- Four of these hold the front bearing plate of a switch mechanism parallel to the rear plates, 85 mm away face to face. They stand at the corners of a rectangle of 320 x 224 mm.
- Rear end: an 8 mm plate with an 8.2 mm hole lies on an 8 mm frame, which is tapped M8 right through. The pillar must also hold this plate to the frame.
- Front end: an 8 mm plate with an 8.2 mm hole, held from outside by an M8 x 20 bolt with a 1.6 mm washer.
- The front plate is pushed sideways by a spring's 1,770 N and twisted by up to 181 N m from the operating arm.
- The pillars go in from the front, before the front plate.
- Inside a sealed SF6 tank.
- Quantity: 2,000 a year.

Each pillar is turned from 16 mm hexagon bar in free-cutting steel. The hexagon stays as the body, so a spanner can tighten it and no flats need milling.

The M8 tail is 17 mm long: 8 mm through the rear plate, 8 mm in the frame's thread and 1 mm beyond. Tightening it clamps the rear plate, so that plate needs no screws of its own at these corners. The front end is tapped 18 mm deep; the bolt enters by 20 - 8 - 1.6 = 10.4 mm.

Side load per pillar, if both loads add up: 1,770 / 4 + 181 / (4 x 0.195) = 675 N. Held square at both ends, the body sees 675 x 42.5 = 28.7 N m. Where it is tapped it has 405 mm³ left, which gives 71 MPa, and the plate shifts by about 0.04 mm.

The 85 mm body sets the distance between the plates directly, without spacers.

CAD program (FreeCAD, mm):

```python
"""Pillar."""

import math

import FreeCAD as App
import Part
from FreeCAD import Vector

FRAME_T = 8
PLATE_T = 8
PILLAR_L = 85
PILLAR_AF = 16
PILLAR_TAIL = PLATE_T + FRAME_T + 1
PILLAR_THREAD = 18


def section(*corners):
    """Half the section of a round piece, as radius and height."""
    points = [Vector(r, 0, z) for r, z in corners]
    return Part.Face(Part.makePolygon(points + points[:1]))


def hexagon_blank(af, height):
    """The corners of the turned outline that takes a hexagon's corners off."""
    r, c = af / 2, af / 16
    return (0, 0), (0.98 * r, 0), (1.17 * r, c), (1.17 * r, height - c), (0.98 * r, height), (0, height)


def hexagon(af, height):
    """A hexagon prism with turned-off corners."""
    r = af / 2 / math.cos(math.radians(30))
    points = [Vector(r * math.cos(math.radians(a)), r * math.sin(math.radians(a)), 0) for a in range(0, 360, 60)]
    prism = Part.Face(Part.makePolygon(points + points[:1])).extrude(Vector(0, 0, height))
    blank = section(*hexagon_blank(af, height)).revolve(Vector(0, 0, 0), Vector(0, 0, 1), 360)
    return prism.common(blank)


tail = Part.makeCylinder(4, PILLAR_TAIL, Vector(0, 0, -PILLAR_TAIL))
tail = tail.makeChamfer(0.8, [min(tail.Edges, key=lambda e: e.CenterOfMass.z)])
hole = Part.makeCylinder(4, PILLAR_THREAD, Vector(0, 0, PILLAR_L - PILLAR_THREAD))

result = hexagon(PILLAR_AF, PILLAR_L).fuse(tail).cut(hole).removeSplitter()
Part.show(result)
```
